This cover closes the second stage of a side channel blower and holds the bearing that fixes its rotor endways; 3,000 a year, in dusty rooms. The casing behind has a Ø360 x 3 recess, a channel between 124 and 174 mm radius blocked round 230° (clockwise from the top, seen from the front), a Ø330 impeller 0.5 mm behind the joint, its rim bored to Ø239.8 x 4 for a sealing lip on the cover, and eight M6 screws at 188 mm radius, ±25.7, ±77.1, ±128.6 and ±162.9°; 0.57 bar over Ø360 pushes with 5.8 kN. Forward from the joint, a Ø54 x 3 felt round a Ø39 collar ends at 9.5 mm, a 0.5 mm shim and the Ø62 bearing follow, and the bearing's cup, with a Ø71.98 x 11 skirt, seats at 22 mm on three M6 screws on Ø98, one at 100°; the 73 kg blower may stand on a plate at 30 mm, open in the middle for the cup and its screw heads, which reach 41 mm and 34 mm within Ø108, with three M10 screws on Ø240, one at 51°.

Stiffness decides this part. The bearing fixes the rotor along its axis, so when pressure bulges the centre forward, the impeller follows and closes its own 0.5 mm gap. A plain 4 mm aluminium disc of 120 mm radius, clamped at its edge, has a plate stiffness of 71,000 x 64 / 10.92 = 416,000 Nmm and would bulge 0.057 x 120⁴ / (64 x 416,000) = 0.44 mm.

The web is therefore backed by nested ribs, a ring at 122 mm radius and 63 radial fins from there to the rim, which also shed heat. What gap remains when hot and under pressure has to be measured.

Die-cast A380 gives all of these in one shot, since they stand along the pull. The felt's recess, the shim's shoulder and the Ø72 bore for the cup are turned in steps.

Three bosses rise to 30 mm for upright mounting. On average each carries 73 x 9.81 / 3 = 239 N on its end face, and each has an M10 thread 16 mm deep.

The model, in CadQuery:

```python
"""Front cover.

The joint face is on z = 0, with z forward and x upward. Angles clockwise from the top, seen from the front, are negative about z.
"""

from math import cos, radians, sqrt, tan
import cadquery as cq

WALL, STOCK, DRAFT, DEEP_DRAFT = 4, 0.6, 2, 0.6
CLEAR = {4: 5, 5: 5.5, 6: 6.6, 8: 9, 10: 11}
PITCH = {4: 0.7, 5: 0.8, 6: 1, 8: 1.25, 10: 1.5}
TAP_DRILL = {4: 3.3, 5: 4.2, 6: 5, 8: 6.8, 10: 8.5}
THREAD = {4: 10, 5: 10, 6: 14, 8: 17, 10: 16}  # depth of blind threads
FRONT_JOINT = 30
FRONT_BEARING = 4
IMPELLER_R = 165
GAP = 0.4
CHANNEL_IN, CHANNEL_OUT, CHANNEL_CORNER = 124, 174, 20
CHANNEL_R = (CHANNEL_IN + CHANNEL_OUT) / 2
COVER_DEPTH = 18
LIP_R = 119.6
LIP_T = 3
LIP_H = 3
WEB_RECESS = 2
PORT_SPREAD = 25
STRIPPER_HALF = 14
STRIPPER_1 = 180
TRANSFER_ANGLE = STRIPPER_1 + PORT_SPREAD
STRIPPER_2 = TRANSFER_ANGLE + PORT_SPREAD
FLANGE_R, FLANGE_T, SPIGOT_R, SPIGOT_H = 186, 6, 180, 3
SPIGOT_FIT = SPIGOT_R - 0.02
RIM_PITCH = 360 / 7
RIM_SCREW_R = 188
RIM_BOSS_D = 14
RIM_BOSS_H = 12
RIM_ANGLES = [side * k * RIM_PITCH for side in (-1, 1) for k in (0.5, 1.5, 2.5, 2.5 + 2 / 3)]  # two low screws instead of one at 180, which would come too near the floor under the blower
FINS = 63
RING_R, MOUNT_R, MOUNT_ANGLE, MOUNT_BOSS, PIP_R = 122, 120, 51, 17, 158
CENTRE_RIBS, CENTRE_RIB_END = (10, 31, 52), 16
COOLER_R = 212
HUB_BOSS_R = 36
CUP_SEAT = 8
CUP_SCREW_R = 49
CUP_ANGLE = -20
FELT_D = 54
FELT_T = 3
SHIM_T = 0.5  # between the cover's shoulder and the bearing; it sets the whole rotor endways
BEARING_D = 62
BEARING_W = 16
SEAL_LAND = 40


def lean(height, angle=DRAFT):
    return abs(height) * tan(radians(angle))


def outline(points):
    """A polygon; points with a third number get a fillet of that radius."""
    corners = [p[:2] for p in points]
    sketch = cq.Sketch().polygon(corners + corners[:1])
    for u, v, radius in (p for p in points if len(p) == 3):
        sketch = sketch.vertices(cq.selectors.NearestToPointSelector((u, v, 0))).fillet(radius).reset()
    return sketch


def revolved(points):
    return cq.Workplane("XZ").placeSketch(outline(points)).revolve(360, (0, 0, 0), (0, 1, 0))


def ring(r0, r1, z0, z1):
    return revolved([(r0, z0), (r1, z0), (r1, z1), (r0, z1)])


def boss(d, root, tip, angle=DRAFT):
    """A drafted boss or core pin, d across at its tip."""
    return revolved([(0, root), (d / 2 + lean(tip - root, angle), root), (d / 2, tip), (0, tip)])


def fin(points, thick, angle):
    """A radial fin with the outline (r, z), thinning toward +z."""
    low, high = min(p[1] for p in points) - 1, max(p[1] for p in points) + 1
    tip = thick / 2 - lean(high - low, angle)
    section = (
        cq.Workplane("YZ")
        .polyline([(-thick / 2, low), (thick / 2, low), (tip, high), (-tip, high)])
        .close()
        .extrude(2 * COOLER_R, both=True)
    )
    return cq.Workplane("XZ").placeSketch(outline(points)).extrude(thick, both=True).intersect(section)


def at_angles(body, angles):
    return cq.Workplane().newObject([body.val().moved(cq.Location((0, 0, 0), (0, 0, 1), a)) for a in angles])


def polar(body, r, count, start=0):
    return cq.Workplane().polarArray(r, start, 360, count).eachpoint(lambda loc: body.val().moved(loc))


def tapped(d, z):
    """A blind thread that starts at z and runs down."""
    depth, r = THREAD[d], TAP_DRILL[d] / 2
    drilled = depth + 2 * PITCH[d]
    return revolved([(0, z + 1), (d / 2, z + 1), (d / 2, z - depth), (r, z - depth),
                     (r, z - drilled), (0, z - drilled - lean(r, 20))])


def cored(d, z, depth):
    """Core pin for a hole that is then drilled and tapped."""
    return boss(TAP_DRILL[d] - 0.5 - 2 * lean(depth, 1.2), z + 1, z - depth, 1.2)


def rim_bosses(height):
    """The bosses of the rim screws, each tied to the channel's wall by a rib."""
    rib = fin([(CHANNEL_R, 1), (RIM_SCREW_R, 1), (RIM_SCREW_R, height - 3), (CHANNEL_R + 3, height - 3)], 3.2, DEEP_DRAFT)
    tied = rib.union(boss(RIM_BOSS_D, -STOCK, height).translate((RIM_SCREW_R, 0, 0)))
    return at_angles(tied, RIM_ANGLES)


def channel(floor, grow=0):
    slope, corner = lean(floor + 10, 1.2), CHANNEL_CORNER + grow
    return revolved([(CHANNEL_IN - grow - 1, -10), (CHANNEL_OUT + grow, -10),
                     (CHANNEL_OUT + grow - slope, floor + grow, corner), (CHANNEL_IN - grow - 1 + slope, floor + grow, corner)])


def stripper(floor, angle, inset=0):
    """The sector between outlet and inlet, in which the walls close in on the blades."""
    sector = [(r, side * (lean(r, STRIPPER_HALF) - inset)) for r, side in ((90, -1), (200, -1), (200, 1), (90, 1))]
    return (
        cq.Workplane(cq.Plane((0, 0, floor + 10), (1, 0, 0), (0, 0, -1)))
        .polyline(sector)
        .close()
        .extrude(floor + 22, taper=4)
        .rotate((0, 0, 0), (0, 0, 1), angle)
    )


def air_room(depth, angle):
    """The side channel and the room of the impeller, as cast."""
    land, tip = -STOCK, IMPELLER_R + GAP
    impeller_room = revolved([(0, -10), (tip - 0.1, -10), (tip - 0.1 - lean(land + 10, 1), land),
                              (LIP_R - 1, land), (LIP_R - 2, WEB_RECESS), (0, WEB_RECESS)])
    return channel(depth).cut(stripper(depth, angle)).union(impeller_room)


def casing_body(depth, angle):
    """Channel wall, web and flange, still solid, and cored out behind the stripper."""
    web, shroud = WEB_RECESS + WALL, IMPELLER_R + GAP + WALL
    below = cq.Workplane(origin=(0, 0, -STOCK)).circle(COOLER_R).extrude(-20)
    flange = revolved([(0, -STOCK), (FLANGE_R, -STOCK), (FLANGE_R - 0.4, FLANGE_T - 0.5),
                       (shroud, FLANGE_T), (shroud - 1, web), (0, web)])
    return channel(depth, WALL).cut(below).cut(stripper(depth, angle, WALL)).union(flange)


def spigot():
    return revolved([(CHANNEL_OUT - 0.1, -STOCK), (SPIGOT_R + STOCK, -STOCK), (SPIGOT_R + 0.4, -SPIGOT_H - 0.3), (CHANNEL_OUT + 0.1, -SPIGOT_H - 0.3)])


def sealing_lip():
    root, tip, inside = WEB_RECESS + 1, -LIP_H, LIP_R - LIP_T
    return revolved([(inside - 0.3, root), (LIP_R + 0.7, root), (LIP_R + 0.4, tip), (inside, tip)])


COVER_FACE = [(LIP_R, CHANNEL_OUT + 0.5, -5, 0), (SPIGOT_FIT, COOLER_R + 12, -5, 0), (CHANNEL_OUT, SPIGOT_R + 1, -5, 0.3 - SPIGOT_H)]
CUP_Z, CUP_SKIRT = FRONT_JOINT - CUP_SEAT, 11
SHIM_Z = FRONT_JOINT - FRONT_BEARING - BEARING_W - SHIM_T
FRONT_COVER_CUTS = COVER_FACE + [(0, CUP_SCREW_R + 10, CUP_Z, CUP_Z + 5), (0, BEARING_D / 2 + 0.1, SHIM_Z, CUP_Z),
                                 (0, HUB_BOSS_R, CUP_Z - CUP_SKIRT - 0.5, CUP_Z + 5), (0, FELT_D / 2, SHIM_Z - FELT_T, CUP_Z), (0, SEAL_LAND / 2 + 1, 0, CUP_Z)]
CUP_HOLES = (CUP_SCREW_R, 3, -CUP_ANGLE)
MOUNT_HOLES = (MOUNT_R, 3, -MOUNT_ANGLE)  # M10, for mounting the blower upright


def front_cover_casting():
    top, rib_top = FRONT_JOINT, CUP_Z - 1
    cup_rib = cq.Workplane(origin=(-6, 0, 3)).rect(12, 5.5).extrude(rib_top - 3, taper=DRAFT)
    cover = (
        casing_body(COVER_DEPTH, -STRIPPER_2)
        .union(revolved([(RING_R - 2.2, 3), (RING_R + 2.2, 3), (RING_R + 1.6, top - 0.5), (RING_R - 1.6, top - 0.5)]))
        .union(boss(2 * (HUB_BOSS_R + WALL), 3, CUP_Z + STOCK))
        .union(polar(boss(13, 3, CUP_Z + STOCK).union(cup_rib), *CUP_HOLES))
        .union(polar(boss(MOUNT_BOSS, 3, top, 1), *MOUNT_HOLES))
        .union(rim_bosses(RIM_BOSS_H))
    )
    for y in CENTRE_RIBS:  # nested L-shaped ribs in the sunken centre
        end = sqrt(RING_R ** 2 - y ** 2)
        rib = fin([(y - 1, 3), (end, 3), (end, CENTRE_RIB_END), (y - 0.5, rib_top)], 3.6, 1.5)
        for side in (-1, 1):
            cover = cover.union(polar(rib.translate((0, side * y, 0)), 0, 4, 45))
    for _, r, floor, _ in FRONT_COVER_CUTS[-4:]:
        cover = cover.cut(boss(2 * r - 1.8, top, floor + STOCK))
    cooling_fin = fin([(RING_R, 3), (FLANGE_R - 0.6, 3), (FLANGE_R - 7, top - 1, 12), (RING_R, top - 1)], 3.4, 1.2)
    return (
        cover
        .union(polar(boss(6.2, 3, top - 0.5, 1), PIP_R, 9, -5 * 360 / FINS))
        .union(polar(cooling_fin, 0, FINS))
        .cut(air_room(COVER_DEPTH, -STRIPPER_2))
        .union(spigot())
        .union(sealing_lip())
        .cut(polar(cored(6, CUP_Z, 16), *CUP_HOLES))
        .cut(polar(cored(10, FRONT_JOINT, 22), *MOUNT_HOLES))
        .cut(at_angles(boss(CLEAR[6], -STOCK, RIM_BOSS_H).translate((RIM_SCREW_R, 0, 0)), RIM_ANGLES))
    )


cover = front_cover_casting()
for sizes in FRONT_COVER_CUTS:
    cover = cover.cut(ring(*sizes))
cover = cover.cut(polar(tapped(6, CUP_Z), *CUP_HOLES)).cut(polar(tapped(10, FRONT_JOINT), *MOUNT_HOLES))

result = cover
```
